The stem of a backflush valve joins a plug below to a diaphragm above and slides 39 mm in two 16 mm acetal bearings, past two O-rings of 15.5 x 3 mm. Taking its lower shoulder as datum, the bearings touch it between 5 and 119 mm; below lies a 49 mm stack of washer and plug, and from an upper shoulder at 160 mm an 18 mm stack of washer and discs. Each stack has a 12 mm shank in its holes, a 12 x 2 O-ring on it, and is closed by a 2.5 mm washer and an M10 locknut 11.4 mm high, tightened to 10 Nm at the plug and 15 Nm at the discs. It pushes with up to 4.3 kN in gritty water at 65 °C, nothing may pass 198 mm at the top, and it must be held from that end while either nut is turned; 5,000 a year.

Both O-rings run on the bearing length, so that length has no flats or grooves and is ground to 15.9 mm, with 0.1 mm of play in the bearings. The material is cold-drawn stainless 303 bar with a yield strength of at least 350 MPa, which turns well and needs no plating.

The push of 4.3 kN puts 22 MPa in the full section. At the shoulder it lands on the ring between the washer's 13 mm hole and the 14.8 mm edge, about 39 mm², or 110 MPa. The nut's clamp comes on top: 15 Nm on an M10 thread, at a friction factor of 0.2, gives about 7.5 kN, so the upper shoulder carries up to 11.8 kN, or about 300 MPa. The cold-drawn bar bears that; annealed 303, which yields at some 200 to 240 MPa, would not.

The 12 mm shanks are 47.8 and 16.8 mm long. Each ends 1.2 mm inside its stack, so the nut always clamps the parts and never the step. Tapers 2 mm long lead the O-rings onto the ground length.

A 5 mm hexagon socket in the top end takes a key while the nuts are turned. The top thread ends at 194.5 mm, and the whole shaft is 260 mm long.

The part in CadQuery (millimetres):

```python
"""Shaft."""

from math import cos, radians, tan
import cadquery as cq

RIM_Z = 319
UPPER_SEAT_Z = 135
STUD_THREAD = 10
GUIDE_D = 16
PLUG_H = 21.5
SEAL_DEPTH = 5.5
SHAFT_D, STUD_D, STUD_TAIL, CENTRE_DEPTH, KEY_FLATS, KEY_PLAY, KEY_DEPTH = GUIDE_D - 0.1, 12, 14, 2.5, 5, 0.1, 5
STUD_SHORT = 1.2
WASHER_T = 6
NUT_WASHER_T = 2.5
DISC_T = 6
DISC_LIFT = 21
PLUG_Z = UPPER_SEAT_Z + SEAL_DEPTH
DISC_Z = RIM_Z + DISC_LIFT - DISC_T
DISC_TOP = DISC_Z + 2 * DISC_T
SHAFT_Z = PLUG_Z + PLUG_H + WASHER_T
SHAFT_L = DISC_Z - WASHER_T - SHAFT_Z
PLUG_STACK, DISC_STACK = WASHER_T + 2 * PLUG_H, WASHER_T + DISC_TOP - DISC_Z
PLUG_STUD, DISC_STUD = [(stack - STUD_SHORT, stack + NUT_WASHER_T + STUD_TAIL) for stack in (PLUG_STACK, DISC_STACK)]


def revolved(*corners):
    """The solid about Z with corners (radius, z)."""
    return cq.Workplane("XZ").polyline(corners).close().revolve(360, (0, 0), (0, 1))


def stud(plain, tip):
    """Corners of a shaft end, from its shoulder out: lead-in for the seals, plain shank, step and thread."""
    shank, crest = STUD_D / 2, STUD_THREAD / 2
    return [(SHAFT_D / 2, -2), (SHAFT_D / 2 - 0.55, 0), (shank, 0), (shank, plain), (crest, plain), (crest, tip - 1), (crest - 1, tip), (0, tip)]


shaft = revolved(*[(r, -z) for r, z in reversed(stud(*PLUG_STUD))], *[(r, SHAFT_L + z) for r, z in stud(*DISC_STUD)])

# centre hole
shaft = shaft.cut(
    cq.Workplane(obj=cq.Solid.makeCone(CENTRE_DEPTH * tan(radians(30)), 0, CENTRE_DEPTH, pnt=cq.Vector(0, 0, -PLUG_STUD[1])))
)

shaft_end = cq.Workplane("XY", origin=(0, 0, SHAFT_L + DISC_STUD[1]))
shaft = shaft.cut(shaft_end.circle(KEY_FLATS / 2).extrude(-(KEY_DEPTH + 2)))

# an ISO 2936 key holds the shaft here while either nut is turned
shaft = shaft.cut(shaft_end.polygon(6, (KEY_FLATS + KEY_PLAY) / cos(radians(30))).extrude(-KEY_DEPTH))

result = shaft
```
